- Job: front corner upright of a machine's stand, one left and one right.
- Datum: underside of the post, on its centreline. The stand's top is at 690 mm.
- Side wall: lies on the outer face, 20 mm from the centreline. Three M5 screws enter at 70, 345 and 620 mm, and only the outside can be reached.
- Magnetic catches: on the inner face, 20 mm from the centreline, each with two M3 screws. These sit at 79 and 111 mm, and at 579 and 611 mm.
- Rails 40 mm square butt on the rear face at 20, 150 and 670 mm, and on the inner face at 20 and 670 mm.
- A 60 mm square foot plate closes the lower end.
- Load: 950 N down, with the machine rocking on two feet.
- Splashes of deionised water.
- 80 a year.

Both mating faces lie 20 mm from the centreline and the rails are 40 mm square, so 40 mm square tube fits directly. I choose 304 stainless for the splashes and because it welds to the rails without paint.

Strength is no issue: 950 N on a 3 mm wall, about 404 mm² beside the largest hole, is 2.4 MPa. The wall is set by the threads. It gives an M3 catch screw six turns at 0.5 mm pitch.

The side wall's screws need more thread than that, from one side only. I drill three 7 mm holes, countersunk to 9 mm, for M5 blind rivet nuts that sit flush.

All hole heights are symmetrical about 345 mm. The same post, turned end for end, therefore serves left and right. It is sawn to 690 mm and drilled in one jig. The open holes also vent the tube during welding.

The part in CadQuery (millimetres):

```python
"""Front post."""

import cadquery as cq

SKIRT = 70  # floor to the cabinet's lower edge
TUBE = 40
TUBE_WALL = 3  # posts and top rails, which carry the process module
TUBE_R = 5
RIVET_NUT = (7, 9, 10.5)  # M5, countersunk: hole, head, length as set
STAND_TOP = 760
SIDE_SCREW_ZS = (140, 415, 690)
CATCH_ZS = (165, 665)
CATCH_PITCH = 32
SIDES = (-1, 1)

POST_WALL_HOLES = [(0, z - SKIRT) for z in SIDE_SCREW_ZS]
POST_CATCH_HOLES = [(0, z + side * CATCH_PITCH / 2 - SKIRT) for z in CATCH_ZS for side in SIDES]


def slab(w, h, z0, z1, r):
    """A rectangle with corner radius r, from z0 to z1."""
    return cq.Workplane("XY", origin=(0, 0, z0)).rect(w, h).extrude(z1 - z0).edges("|Z").fillet(r)


def square_tube(length, wall):
    bore = slab(TUBE - 2 * wall, TUBE - 2 * wall, 0, length, TUBE_R - wall)
    return slab(TUBE, TUBE, 0, length, TUBE_R).cut(bore)


length = STAND_TOP - SKIRT
d = 3
wall = TUBE_WALL
hole, head, _ = RIVET_NUT

# on both faces the local y points up
nut_face = cq.Workplane("YZ", origin=(TUBE / 2, 0, 0))
catch_face = cq.Workplane(cq.Plane(origin=(-TUBE / 2, 0, 0), xDir=(0, -1, 0), normal=(-1, 0, 0)))

result = (
    square_tube(length, wall)
    .copyWorkplane(nut_face)
    .pushPoints(POST_WALL_HOLES)
    .cskHole(hole, head, 90, depth=wall)
    .copyWorkplane(catch_face)
    .pushPoints(POST_CATCH_HOLES)
    .hole(d, depth=wall)
)
```
